After a 243 kg satellite has been spun on the balancing machine, small weights are added to its rim from outside. Design that weight.

- Each must correct at least 10 kg mm about the spin axis.
- Its seat is the outside of a drum of 684 mm radius. Two M3 threads lie behind the drum's skin, 1° to each side of the seat's middle.
- Along the spin axis there is room for 11.5 mm: from 5.5 mm below the threads to the solar cells 6 mm above them.
- Seats repeat every 15° round the rim.
- People handle the rim during assembly.
- The spin reaches 105 rpm.
- Four per satellite, so eight a year.

The free strip is only 11.5 mm high, so the weight has to gain its mass from density, length and thickness. Stainless steel 304 is three times as dense as aluminium and needs no coating.

A bar 40 × 10 × 6.35 mm weighs 19 g after drilling. At 687 mm from the axis it corrects 13 kg mm, which moves the centre of mass of 243 kg by 0.05 mm. The 10 mm width leaves 1 mm to the cells.

Two 3.4 mm holes, 23.9 mm apart, match the threads. The back stays flat: over 40 mm the drum falls away by only 0.3 mm, which the screws' length allows for. The bar is laser cut from plate with 2 mm corners and drilled. Tumbling takes off the sharp edges.

The part in CadQuery (millimetres):

```python
"""Trim weight. Takes up what the spin-balancing machine finds in the forward plane of the finished satellite."""

from math import radians, sin
import cadquery as cq

T_TRIM = 6.35
CLEAR = {3: 3.4, 4: 4.5, 5: 5.5, 8: 9}
DRUM_R = 685
CELL_T = 1
SKIN_R = DRUM_R - CELL_T
TRIM_L = 40
TRIM_W = 10
TRIM_ARC = 1

hole_x = SKIN_R * sin(radians(TRIM_ARC))

weight = (
    cq.Workplane("XY")
    .box(TRIM_L, TRIM_W, T_TRIM, centered=(True, True, False))
    .edges("|Z")
    .fillet(2)
    .faces(">Z")
    .workplane(origin=(0, 0, T_TRIM))
    .pushPoints([(-hole_x, 0), (hole_x, 0)])
    .hole(CLEAR[3])
)

result = weight
```
